An angle encoder and a slip ring stick out of one end of a calibration table's tilt axis and need a removable cover that keeps dust and fingers away. It mounts on the flat face of a regular octagonal head, 234 mm across flats, with eight M4 threads on a 234 mm circle at the octagon's corners; from that face the slip ring reaches 59 mm outward, and everything inside keeps within 200 mm diameter. The cover carries no load, is in plain view in a laboratory, and comes off for service; 40 are needed a year.

This is a plain cover, but a visible one, and 40 a year does not pay for a spinning or drawing tool. I turn it from a billet of 6061-T6 and anodise it.

It is a closed cup, 220 mm in diameter and 66 mm long, with 3 mm walls. Inside it measures 214 mm across and 63 mm deep, which leaves 4 mm beyond the slip ring.

The flange is 2 mm thick and milled to an octagon 233 mm across flats. That is 0.5 mm inside the head on every side, so small errors of position do not show as an overhang. The eight screws sit in its corners, where the octagon reaches past the round cup. The M4 heads there clear the cup's wall by 3.5 mm, so a straight key reaches them all.

The part in OpenSCAD (millimetres):

```openscad
// Left drum. z runs outward along the tilt axis, and the head's flat face, on which the flange sits, is at z = 106.

$fn = 96;

INNER_X = 170;  // inner face of an upright
HEAD_X = 284;   // outer face of its head
CAP_Z = -8;
STATION_X = INNER_X - CAP_Z;
HEAD_Z = HEAD_X - STATION_X;
DRUM_AF = 233;
DRUM_PCD = 234;
LEFT_DRUM_D = 220;
LEFT_DRUM_L = 66;
LEFT_FLANGE_T = 2;
LEFT_WALL = 3;
CLEAR = 4.5;  // M4
EDGE = 0.5;   // chamfer at the mouth
END_EDGE = 1; // chamfer at the closed end
eps = 0.01;

DRUM_BLANK_D = 253;  // over the corners of the flange
LEFT_DRUM_END = HEAD_Z + LEFT_DRUM_L;

// The turned section, as (radius, z).
module left_drum_section() {
    r = LEFT_DRUM_D / 2;
    bore = r - LEFT_WALL;
    polygon([
        [bore, HEAD_Z + EDGE],
        [bore + EDGE, HEAD_Z],
        [DRUM_BLANK_D / 2, HEAD_Z],
        [DRUM_BLANK_D / 2, HEAD_Z + LEFT_FLANGE_T],
        [r, HEAD_Z + LEFT_FLANGE_T],
        [r, LEFT_DRUM_END - END_EDGE],
        [r - END_EDGE, LEFT_DRUM_END],
        [0, LEFT_DRUM_END],
        [0, LEFT_DRUM_END - LEFT_WALL],
        [bore, LEFT_DRUM_END - LEFT_WALL]
    ]);
}

// Trims a drum's flange to the head that it sits on.
module octagon(length) {
    translate([0, 0, HEAD_Z - eps])
        rotate([0, 0, 22.5])
            cylinder(r = DRUM_AF / 2 / cos(22.5), h = length + 2 * eps, $fn = 8);
}

module drum_bolts() {
    for (k = [0:7])
        rotate([0, 0, 22.5 + k * 45])
            translate([DRUM_PCD / 2, 0, HEAD_Z - eps])
                cylinder(d = CLEAR, h = LEFT_FLANGE_T + 2 * eps);
}

difference() {
    intersection() {
        rotate_extrude($fn = 360) left_drum_section();
        octagon(LEFT_DRUM_L);
    }
    drum_bolts();
}
```
